- Spacer between the two round plates of a robot's base; six share the load of column and arms.
- Lower plate's top face is the datum. The upper plate's underside is 196 mm above it. Both have a 6.6 mm hole on the post's axis.
- Four of the six stand at the rim, axis 247.8 mm from the base's centre. There a rolled skirt, 258 mm inside radius, is screwed to them with M4 at heights of 23, 47 and 172 mm.
- The other two stand further in and carry no skirt. One piece for all six places is wanted.
- Push or pull: about 1 kN each, with the arms stretched out.
- Indoor use; 600 a year.

A square bar suits this better than a round one, because the skirt's screws need a flat face to start in. With 20 mm across, the outer face lies at 257.8 mm and its two edges at 258.0, just where the sheet's inside is.

The piece is sawn to 196 mm from 6061-T6 and tapped. Each end has an M6 thread 14 deep, more than twice its diameter, as aluminium threads should have. Three M4 holes run right through at 23, 47 and 172 mm. In the two inner posts they stay empty, which costs less than keeping a second piece in stock.

1 kN over the 320 mm² beside an M4 hole is about 3 MPa, so steel would only add weight.

CAD program (CadQuery, mm):

```python
"""Post."""

import cadquery as cq

PITCH = {2: 0.4, 2.5: 0.45, 3: 0.5, 4: 0.7, 5: 0.8, 6: 1, 8: 1.25}
CHASSIS_Z = 70
CHASSIS_T = 8
TOP_Z = 274
FLOOR_Z = CHASSIS_Z + CHASSIS_T
POST_W = 20
SKIRT_SCREW_Z = (101, 125, 250)


def tap(body, face, d, depth):
    """A blind thread, with its core hole three pitches deeper."""
    body = body.faces(face).workplane().hole(d, depth)
    return body.faces(face).workplane().hole(d - PITCH[d], depth + 3 * PITCH[d])


length = TOP_Z - FLOOR_Z
part = cq.Workplane("XY").box(POST_W, POST_W, length, centered=(True, True, False))
part = tap(part, ">Z", 6, 14)
part = tap(part, "<Z", 6, 14)

skirt_holes = (
    cq.Workplane("XZ")
    .pushPoints([(0, z - FLOOR_Z) for z in SKIRT_SCREW_Z])
    .circle(4 / 2)
    .extrude(POST_W / 2, both=True)
)

result = part.cut(skirt_holes)
```
